Two rear legs of a welded steel cabinet need a tie at the top to keep them square. Their facing sides are 700 mm apart, and each leg is 50 mm deep. Taking the legs' top ends as z = 0, a heavy deck passes 1 mm above and must not rest on the tie. Two 120 mm fans behind the rear panel reach up to z = −55, and the space above them should stay open for wiring. On a 10-degree slope the 350 kg cabinet pushes sideways with about 600 N, of which the rear pair of legs takes half over a free height of about 510 mm. One per cabinet, 200 a year.

The tie works as the top of a portal frame, so its joints must resist bending as well as push and pull. With 300 N on two legs fixed at both ends, each corner sees about 300 × 510 / 4 = 38,000 N mm.

I use S235 rectangular tube, 50 × 25 × 3 mm, laid flat. Its 50 mm side matches the legs' depth, so it can be welded all round. In the weak direction its section modulus is about 3,000 mm³, giving 13 MPa. Being only 25 mm high, it leaves 30 mm above the fans for wiring.

The tube is sawn square at 700 mm and needs no holes. Its top is flush with the legs, which keeps the 1 mm gap under the deck once the top welds are ground flush; a raised bead could touch the deck. The rear welds are ground flush too, so that the rear panel lies flat.

The model, in OpenSCAD:

```openscad
// Rear rail. z = 0 is the middle of the tube's height, 12.5 mm below the legs' top ends.

$fn = 96;

WIDTH = 860;
SIDE = WIDTH / 2;
LEG_W = 80;
POST_D = 50;
BAY = SIDE - LEG_W;
RAIL_H = 50;
eps = 0.01;

module rounded_rectangle(size, r) {
    offset(r = r)
        square([size[0] - 2 * r, size[1] - 2 * r], center = true);
}

// Rectangular steel tube, EN 10219.
module tube(size, wall, length) {
    difference() {
        linear_extrude(length)
            rounded_rectangle(size, 1.5 * wall);
        translate([0, 0, -eps])
            linear_extrude(length + 2 * eps)
                rounded_rectangle([size[0] - 2 * wall, size[1] - 2 * wall], 0.5 * wall);
    }
}

module rear_rail() {
    translate([-BAY, 0, 0])
        rotate([90, 0, 90])
            tube([POST_D, RAIL_H / 2], 3, 2 * BAY);
}

rear_rail();
```
